A crawler's drive shaft is held endwise by one of these at each end, the same part in both places. At the outer end it draws a sprocket hub, 25 mm bore and 46 mm outside, against a shoulder; at the inner end it bears on a reducer's hollow shaft, 25 mm bore and 40 mm outside. The solid shaft stops 0.5 to 1 mm short of these faces and has an M8 thread, 16 mm deep, in each end. Side thrust reaches 2 kN in a turn, the inner end lies under a cover that leaves 48 mm diameter and 15.5 mm depth for everything, and 240 a year are needed in fresh water.

The part is a thick washer. It must bridge the 25 mm bore and press on the ring around it. A 40 mm diameter covers the whole end of the hollow shaft and lands well on the sprocket's hub.

Depth is tight at the inner end. With 6 mm of thickness and an 8 mm high M8 cap-screw head, the stack is 14 mm of the 15.5 allowed. An M8 × 20 screw then still has about 13 mm of thread in the shaft.

The 9 mm hole clears the screw. The face towards the shaft is flat, so the cap pulls on the hub and not on the shaft's end. The outer rim has a 2 mm bevel.

Aluminium 6061-T6 is strong enough for 2 kN, turns quickly from bar and is painted against the water.

The part in CadQuery (millimetres):

```python
"""Shaft cap."""

import cadquery as cq

CLEAR = {3: 3.4, 4: 4.5, 5: 5.5, 6: 6.6, 8: 9, 10: 11, 12: 13}

SHAFT_CAP_T = 6
SHAFT_CAP = [(CLEAR[8] / 2, 0), (19.5, 0), (20, 0.5), (20, SHAFT_CAP_T - 2), (18, SHAFT_CAP_T), (CLEAR[8] / 2, SHAFT_CAP_T)]

result = cq.Workplane("XZ").polyline(SHAFT_CAP).close().revolve(360, (0, 0, 0), (0, 1, 0))
```
